This part carries a mower's wheel gearmotor in the chassis wall, holds a 12 x 24 x 6 mm ball bearing and a 12 x 22 x 7 mm lip seal on its shaft, and keeps out mud and hose jets; we need 120,000 a year. Measured outward along the shaft from the gearbox's face, which has a 23.8 mm pilot 2 mm high and four M3 holes on a 35 mm circle, the wall's 68 x 60 mm pad lies at 6.2 mm with a 48 mm hole, four blind bosses about 9 mm across for 4.2 mm screws end at 15 mm, placed 25 mm to each side and 20 mm above and below the shaft, the chassis's rim juts out over the pad 29 mm above the shaft, and the wheel begins at 24 mm. The wheel puts up to 185 N on the shaft at 39 mm and 6 Nm of torque, and a foam gasket on the pad must go from 1.5 to 1 mm.

Everything here stacks along one axis, so I start with the bearing. It goes in from the gearbox side against a shoulder, and the gearbox's pilot shuts it in. The seat is left as moulded, because the bearing can't leave it. The seal has its own seat from outside, and the screw heads end at 21 mm, clear of the wheel.

A 3 mm flange presses on the gasket. Four hollow caps fit over the wall's bosses and land on their ends, so the caps, not the screw torque, set the gasket to 1 mm. The screws go into blind bosses from outside and open no path for water. The gearbox's four M3 screws would open one, as their holes go through the floor outside the shaft seal, so each needs a seal under its head.

About the pad, 185 N x 33 mm makes 6.1 Nm. Across the 40 mm between upper and lower screws that is 76 N a screw. PA6-GF30 stays stiff next to a warm gearbox. Bearing side and seal side come from the two mould halves, without slides.

The part in OpenSCAD (millimetres):

```openscad
// Motor housing. z runs outward along the shaft, with the gearbox's face at z = 146, and y is up.
// The bearing is shut in between its shoulder and the gearbox's pilot; four caps stand on the
// wall's bosses and set the gasket's squeeze.

$fn = 96;
eps = 0.01;

DRAFT = 0.0175;  // 1 degree, as a slope
WALL = 3;
BIG_CLEAR = 4.6;
BIG_BOSS = 8.6;
PAD_X = 152.2;
GASKET_THICK = 1;
WALL_HOLE = 48;
HOUSING_SCREWS = [for (x = [-25, 25], y = [-20, 20]) [x, y]];
HOUSING_BOSS_TOP = 161;
HOUSING_CAP = 2.5;
PAD = [68, 60];
GEARBOX_FACE = 146;
GEARBOX_PCD = 35;
AXLE_BEARING = [12, 24, 6];
AXLE_SEAL = [12, 22, 7];

HOUSING_FACE = PAD_X + GASKET_THICK;
HOUSING_FLANGE = [PAD[0] - 2, PAD[1] - 4];
FLANGE_RADIUS = 8;
AXLE_BEARING_AT = GEARBOX_FACE + 2;
AXLE_SEAL_AT = GEARBOX_FACE + 10;
GASKET_HOLE = BIG_BOSS + 0.7;

bore = AXLE_BEARING[1] / 2 - 0.03;
seal = AXLE_SEAL[1] / 2 - 0.12;
end = AXLE_SEAL_AT + AXLE_SEAL[2];
step = AXLE_BEARING_AT + AXLE_BEARING[2];
cup = WALL_HOLE / 2 - 0.15;
floor = GEARBOX_FACE + WALL;
top = HOUSING_FACE + WALL;

// A rectangle with rounded corners, centred.
module centred(size, radius = 2) {
    offset(r = radius)
        square([size[0] - 2 * radius, size[1] - 2 * radius], center = true);
}

// A half section [r, z], revolved about z.
module turned(profile) {
    rotate_extrude() polygon(profile);
}

// A round boss or cored hole, d across at its root, which runs on by eps.
module peg(d, root, tip, slope = DRAFT) {
    start = root - sign(tip - root) * eps;
    turned([
        [0, start],
        [d / 2, start],
        [d / 2, root],
        [d / 2 - slope * abs(tip - root), tip],
        [0, tip]
    ]);
}

// A boss that is d across at its tip.
module screw_boss(root, tip, d = BIG_BOSS) {
    peg(d + 2 * DRAFT * abs(root - tip), root, tip);
}

module at(places) {
    for (p = places) translate(p) children();
}

module flange() {
    translate([0, 0, HOUSING_FACE])
        linear_extrude(top - HOUSING_FACE)
            centred(HOUSING_FLANGE, FLANGE_RADIUS);
}

module spigot() {
    turned([
        [0, GEARBOX_FACE],
        [cup - 0.8, GEARBOX_FACE],
        [cup - 0.1, GEARBOX_FACE + 1],
        [cup, HOUSING_FACE],
        [cup, HOUSING_FACE + eps],
        [0, HOUSING_FACE + eps]
    ]);
}

// The seats of the bearing and the seal, with the shoulder between them.
module axle_bore() {
    turned([
        [0, GEARBOX_FACE - eps],
        [bore + 0.4, GEARBOX_FACE - eps],
        [bore + 0.4, GEARBOX_FACE],
        [bore, GEARBOX_FACE + 0.6],
        [bore, step],
        [10.2, step],
        [10.2, AXLE_SEAL_AT],
        [seal, AXLE_SEAL_AT],
        [seal, end - 0.8],
        [seal + 0.4, end],
        [seal + 0.4, end + eps],
        [0, end + eps]
    ]);
}

module housing() {
    difference() {
        union() {
            difference() {
                union() {
                    flange();
                    spigot();
                }
                peg(42.4, top, floor);
            }
            peg(28.6, floor, end);
            at(HOUSING_SCREWS)
                screw_boss(top - 1, HOUSING_BOSS_TOP + HOUSING_CAP, GASKET_HOLE + 4.2);
        }
        axle_bore();
        at(HOUSING_SCREWS) {
            peg(GASKET_HOLE + 0.1, HOUSING_FACE, HOUSING_BOSS_TOP);
            translate([0, 0, HOUSING_BOSS_TOP - eps])
                cylinder(d = BIG_CLEAR, h = HOUSING_CAP + 2 * eps);
        }
        for (a = [0 : 90 : 270])
            rotate(a)
                translate([GEARBOX_PCD / 2, 0, GEARBOX_FACE - eps])
                    cylinder(r = 1.7, h = WALL + 2 * eps);
    }
}

housing();
```
